In a toy remote, each thumb stick leaves the case through a wide opening. A cap on the stick must close that opening and carry the thumb pad. All heights are from the stick's pivot, mm.

- Lever: 4 round with two flats 3 apart, ending at 11.5. It tilts 25° on each of two crossed axes.
- Module under the cap: frame top at 4.5, sides reaching 10.5 from the pivot. The circuit board lies 6 below the pivot.
- Case: opening 19.4 square with 8.2 corners, above a bowl of radius 12.9 centred on the pivot.
- Thumb pad: 2.85 peg reaching down to 11.7, shoulder 5 across at 15.3.
- A thumb pushes with 10 N in any direction, up to 17.9 above the pivot.
- Indoor use, visible part. 400,000 a year.

A surface that tilts inside a fixed bowl without touching it has to be a sphere about the pivot. I make it 12.5 mm in radius, 0.4 mm inside the bowl, in moulded ABS 1.1 mm thick.

The skirt ends 76° from the axis. At 25° of tilt its edge stands 12.5 x sin 51° = 9.7 mm from the centre, exactly half the opening. In the corners of travel about 2 mm of the opening shows. A longer skirt would come nearer the board, which it now clears by 1.6 mm.

Inside, a boss 6 mm across grips the lever's round and flats with 0.04 mm of interference, so the cap cannot turn. Outside, a 5 mm neck rises to 15.3 with a 2.8 mm bore for the pad's peg. Bore and socket meet at the lever's end, so two core pins form them.

With 10 N sideways at the pad the neck's root sees about 5 MPa.

The model, in build123d:

```python
"""Stick dome. The dome behind the case's opening, with its neck; about the stick's pivot."""

import math
from build123d import *

DRAFT = 1
LEVER_D = 4
LEVER_FLATS = 3
LEVER_TOP = 11.5
CAP_R, CAP_WALL, CAP_SKIRT, CAP_SOCKET_Z, NECK_D, NECK_TOP = 12.5, 1.1, 76, 7.9, 5, 15.3
THUMB_PEG_D = 2.8


def turned(*profile):
    """A solid of revolution about Z, from (radius, height) corners; a third number rounds that corner."""
    with BuildPart() as solid:
        with BuildSketch(Plane.XZ) as section:
            with BuildLine():
                Polyline([corner[:2] for corner in profile], close=True)
            make_face()
            for corner in (corner for corner in profile if len(corner) == 3):
                fillet(section.vertices().sort_by_distance(corner[:2])[0], corner[2])
        revolve(axis=Axis.Z)
    return solid.part


def peg(d, tip, root, draft=DRAFT):
    """A round boss or core pin, d across at its tip and drafted wider toward its root."""
    return turned((0, tip), (d / 2, tip), (d / 2 + abs(root - tip) * math.tan(math.radians(draft)), root), (0, root))


def lever_section(more, z):
    with BuildSketch(Plane.XY.offset(z)) as section:
        Circle((LEVER_D + more) / 2)
        Rectangle(2 * LEVER_D, LEVER_FLATS + more, mode=Mode.INTERSECT)
    return section.sketch


inner, skirt = CAP_R - CAP_WALL, CAP_R * math.cos(math.radians(CAP_SKIRT))
with BuildPart() as dome:
    Sphere(CAP_R)
    Sphere(inner, mode=Mode.SUBTRACT)
    split(bisect_by=Plane.XY.offset(skirt))
    add(peg(LEVER_D + 2, CAP_SOCKET_Z, inner))
    add(peg(NECK_D, NECK_TOP, inner))
    roots = [edge for edge in dome.edges().filter_by(GeomType.CIRCLE) if edge.is_closed and edge.radius < NECK_D and CAP_SOCKET_Z + 1 < edge.arc_center.Z < CAP_R]
    fillet(roots, CAP_WALL / 2)
    # The socket is 0.04 tight on the lever and its flats
    extrude(lever_section(-0.04, CAP_SOCKET_Z), amount=LEVER_TOP - CAP_SOCKET_Z, mode=Mode.SUBTRACT)
    add(peg(LEVER_D - 0.6, CAP_SOCKET_Z + 0.5, CAP_SOCKET_Z, 45), mode=Mode.SUBTRACT)
    add(peg(THUMB_PEG_D, LEVER_TOP, NECK_TOP, 0), mode=Mode.SUBTRACT)

result = dome.part
```
